The upright that carries a prosthetic thumb swings 95° about its own long axis, between a cover below (height 0) and a fixed bracket whose underside lies at 38.1 mm. A 4 mm spindle enters from below up to 7.6 mm and is cross-pinned with a 1.5 mm pin at 4.1 mm; a pivot with a 3 mm stub, 4 mm long, and a collar 1.8 mm high goes in on top. The thumb's block, 13 mm wide, bears on a plane 2 mm in front of the axis from 20.6 to 32.1 mm and has M2.5 threads at 23.4 and 28.6 mm; two motor leads pass through the frame in a 2.5 mm silicone bush that grips a 2.2 mm wall, and a sleeve slides on from below and takes one M2 screw at the back at 12.1 mm. The bracket has a curved slot, 2.3 mm wide and deep at 4.7 mm radius, sweeping 131° between its end centres (seen from above it runs counterclockwise, and starts 110° counterclockwise from the frame's front when the frame stands at the clockwise end of its swing), in which the frame must stop 2° past each end under 2.4 N m; 200 are made a year.

The sleeve must slide on from below, so I keep one section over the whole height: 13 mm wide like the thumb's block, round at the back, flat in front. The frame runs from 0.4 mm above the cover to 2 mm under the bracket, which leaves room for the pivot's collar.

The block sits in a recess 11.5 mm high, whose edges locate it. Its two screws come from behind, and one slotted pocket sinks both heads. That leaves 5.4 mm of metal under them.

The stop is a curved lug milled on the top, 2 mm wide, 4 mm high and 36° long between its end centres. The 2.4 N m press on it with 2.4 / 0.0047 = 510 N. A round pin of 2 mm would meet that with a section of 3 mm²; the lug has 9 mm².

Pockets from both sides leave the 2.2 mm wall for the lead bush and room for the leads to bend. Aluminium 7075-T6 has the strength for the lug at little weight. I mill it and anodise it.

The model, in CadQuery:

```python
"""Thumb frame. The swing axis is x = y = 0, y points to the front, where the thumb's block sits, and the cover's top (height 0) is z = 69.9."""

import math
import cadquery as cq

LEAD_BUSH_D = 2.5
LEAD_BUSH_L = 2.2
PIN_D = 1.5
FOOT_Y = 2
FOOT_Z = (90.5, 102)
FOOT_SCREWS = (93.3, 98.5)
FRAME_R, FRAME_FRONT, FRAME_Z, FRAME_SINK = 6.5, 4.5, (70.3, 106), -3.4
CROSS_PIN_Z = 74
FAIRING_SCREW_Z = 82
FRAME_LEAD_X, FRAME_LEAD_Y, FRAME_LEAD_Z = -4.3, (0.8, 0.8 + LEAD_BUSH_L), 87.5  # the hole for the bush of the thumb's leads
LEAD_POCKET_X, LEAD_POCKET_Z = -2.6, (83, 89.7)
SPINDLE_TOP = 77.5
TOP_PIVOT_D = 3
TOP_PIVOT_IN = 4
STOP_W = 2
STOP_H = 4
STOP_R = 4.7
STOP_ANGLE = 20
STOP_SPAN = 36
SINTERED_BUSH_BORE = 4  # shaft diameter
Y = (0, 1, 0)
Z = (0, 0, 1)
CLEAR = {1.6: 1.8, 2: 2.4, 2.5: 2.9, 3: 3.4}  # ISO 273
COARSE = {1.6: 0.35, 2: 0.4, 2.5: 0.45, 3: 0.5, 5: 0.8}
THREAD_L = 6  # of blind threads
COUNTERBORE = {1.6: 3.4, 2.5: 5, 3: 6.2}


def bore(at, along, steps):
    """A stepped round feature from a point along a direction: (diameter, depth) in turn."""
    corners = [(0, steps[0][1]), *[(d / 2, z) for d, z in steps if d], (0, steps[-1][1])]
    tool = cq.Workplane("XZ").polyline(corners).close().revolve(360, (0, 0, 0), (0, 1, 0))
    return cq.Workplane(obj=tool.val().moved(cq.Plane(origin=at, normal=along).location))


def tapped(at, along, d, depth):
    """A blind thread, with the tap drill two pitches deeper."""
    core, end = d - COARSE[d], depth + 2 * COARSE[d]
    return bore(at, along, [(d, 0), (d, depth), (core, depth), (core, end), (0, end + 0.18 * core)])


def reamed(at, along, d, depth):
    """A blind seat with a lead-in, drilled 0.6 deeper than it is reamed."""
    core = d - 0.2
    return bore(at, along, [(d + 0.6, 0), (d, 0.3), (d, depth), (core, depth), (core, depth + 0.6), (0, depth + 0.6 + 0.2 * core)])


def lead_pocket(ys):
    """The room at an end of the frame's hole in which the thumb's leads bend"""
    return (
        cq.Workplane("XY")
        .box(10, ys[1] - ys[0], LEAD_POCKET_Z[1] - LEAD_POCKET_Z[0], centered=False)
        .edges("|X")
        .fillet(1.1)
        .translate((LEAD_POCKET_X - 10, ys[0], LEAD_POCKET_Z[0]))
    )


def stop_point(r, angle, beyond=0):
    """A point of the stop lug's outline, moved on along the tangent."""
    a = math.radians(angle)
    return r * math.cos(a) - beyond * math.sin(a), r * math.sin(a) + beyond * math.cos(a)


frame = (
    cq.Workplane("XY", origin=(0, 0, FRAME_Z[0]))
    .moveTo(-FRAME_R, 0)
    .threePointArc((0, -FRAME_R), (FRAME_R, 0))
    .lineTo(FRAME_R, FRAME_FRONT)
    .lineTo(-FRAME_R, FRAME_FRONT)
    .close()
    .extrude(FRAME_Z[1] - FRAME_Z[0])
    .edges("|Z and >Y")
    .fillet(1)
)

# the stop lug
start, end = STOP_ANGLE + 180, STOP_ANGLE + 180 + STOP_SPAN
middle = (start + end) / 2
inner, outer = STOP_R - STOP_W / 2, STOP_R + STOP_W / 2
stop = (
    cq.Workplane("XY", origin=(0, 0, FRAME_Z[1]))
    .moveTo(*stop_point(outer, start))
    .threePointArc(stop_point(outer, middle), stop_point(outer, end))
    .threePointArc(stop_point(STOP_R, end, STOP_W / 2), stop_point(inner, end))
    .threePointArc(stop_point(inner, middle), stop_point(inner, start))
    .threePointArc(stop_point(STOP_R, start, -STOP_W / 2), stop_point(outer, start))
    .close()
    .extrude(STOP_H)
)
frame = frame.union(stop)

foot = (
    cq.Workplane("XY")
    .box(20, 10 - FOOT_Y, FOOT_Z[1] - FOOT_Z[0], centered=(True, False, False))
    .translate((0, FOOT_Y, FOOT_Z[0]))
)
frame = frame.cut(foot)

lead_hole = (
    cq.Workplane("XZ", origin=(FRAME_LEAD_X, FRAME_FRONT, FRAME_LEAD_Z))
    .circle(LEAD_BUSH_D / 2)
    .extrude(FRAME_R)
)
frame = (
    frame.cut(lead_hole)
    .cut(lead_pocket((-15, FRAME_LEAD_Y[0])))
    .cut(lead_pocket((FRAME_LEAD_Y[1], 15)))
)

frame = frame.cut(reamed((0, 0, FRAME_Z[0]), Z, SINTERED_BUSH_BORE, SPINDLE_TOP - FRAME_Z[0] + 0.4))
frame = frame.cut(reamed((0, 0, FRAME_Z[1]), (0, 0, -1), TOP_PIVOT_D, TOP_PIVOT_IN + 0.4))

cross_pin = cq.Workplane("XZ", origin=(0, FRAME_FRONT, CROSS_PIN_Z)).circle(PIN_D / 2).extrude(12)
frame = frame.cut(cross_pin)
frame = frame.cut(tapped((0, -FRAME_R, FAIRING_SCREW_Z), Y, 2, THREAD_L))

foot_holes = (
    cq.Workplane("XZ", origin=(0, FRAME_SINK, 0))
    .pushPoints([(0, z) for z in FOOT_SCREWS])
    .circle(CLEAR[2.5] / 2)
    .extrude(-8)
)
frame = frame.cut(foot_holes)

# one pocket for both heads
head_pocket = (
    cq.Workplane("XZ", origin=(0, FRAME_SINK, sum(FOOT_SCREWS) / 2))
    .slot2D(max(FOOT_SCREWS) - min(FOOT_SCREWS) + COUNTERBORE[2.5], COUNTERBORE[2.5], 90)
    .extrude(FRAME_R)
)
frame = frame.cut(head_pocket)

result = frame
```
